A stop lever has to be fixed to a vertical Ø25 spindle so that it can't turn on it. The lever is a 10 mm steel plate with a Ø40 hole. Its lower face lies level with the Ø40 end of a torque limiter, on which the joint stands; call that level zero. A fixed plate overhead has its underside at 23 mm and a Ø50 hole round the spindle. A bearing's inner ring starts at 30 mm.

The spindle has a parallel key at its rear, 8 × 7, that stands 3 mm out of it, with straight flanks up to 19 mm. A visitor who twists the figure's head puts 114 N m through the joint, either way. Axial load is only the lever's weight, but the part must not creep along the spindle, and must come off for service with a key from the rear. Twelve a year.

A 10 mm lever alone would give the key too little length, so a hub carries it. The torque makes 114 / 0.0125 = 9.1 kN at the key. On 19 × 3 mm of flank that is 160 MPa, which mild steel S235 bears, and S235 welds easily to the lever.

The hub is turned to Ø45 and 24 mm long. Its top goes 1 mm into the Ø50 hole overhead and stays 6 mm short of the bearing. A spigot 10 mm long fits the lever's Ø40 hole and stands on the limiter, and the 2.6 mm shoulder above it sets the lever square for welding.

An M6 set screw presses on the key and stops creep. It sits 7 mm from the hub's top, in the 13 mm gap between lever and plate, where a key reaches it. Bore, keyway and thread are finished after welding, which would pull them out of shape.

The part in build123d (millimetres):

```python
"""Neck hub, drawn upside down: z = 0 is its top, 24 mm above the brief's level zero, and the spigot points to +z."""

from build123d import *

GLUE = 0.1  # play of the spigot in the lever's hole, all round
THICK = 10
FIT, LEAD_IN = 0.02, 1  # taken off the hub's outer radius, and twice the chamfer of its edges
KEYS = {16: (5, 5, 3, 2.3), 20: (6, 6, 3.5, 2.8), 25: (8, 7, 4, 3.3)}  # DIN 6885 by shaft: width, height, depth in shaft and in hub
SET_SCREW = 6
NECK_HUB = dict(bore=25, out=45, spigot=40, neck=THICK, long=24, screw=7)
LOW = (Align.CENTER, Align.CENTER, Align.MIN)


def turned(outline):
    """A piece turned about z from its outline (radius, z)."""
    with BuildPart() as piece:
        with BuildSketch(Plane.XZ):
            Polygon(*outline, align=None)
        revolve(axis=Axis.Z)
    return piece.part


def keyed_bore(blank, d, screw):
    """Cuts the keyway toward +x, and the tapped hole for the set screw over it."""
    w, _, _, deep = KEYS[d]
    with BuildPart() as hub:
        add(blank)
        Box(d / 2 + deep, w, 200, align=(Align.MIN, Align.CENTER, Align.CENTER), mode=Mode.SUBTRACT)
        with Locations(Pos(d / 2 + deep, 0, screw) * Rot(0, 90, 0)):
            Cylinder(SET_SCREW / 2, 20, align=LOW, mode=Mode.SUBTRACT)
    return hub.part


def hub_outline(hub):
    bore, out, spigot, top, c = hub["bore"] / 2, hub["out"] / 2 - FIT, hub["spigot"] / 2 - GLUE, hub["long"], LEAD_IN / 2
    return [(bore + c, 0), (out - c, 0), (out, c), (out, top - hub["neck"]), (spigot, top - hub["neck"]), (spigot, top - c), (spigot - c, top), (bore + c, top), (bore, top - c), (bore, c)]


hub = NECK_HUB

result = keyed_bore(turned(hub_outline(hub)), hub["bore"], hub["screw"])
```
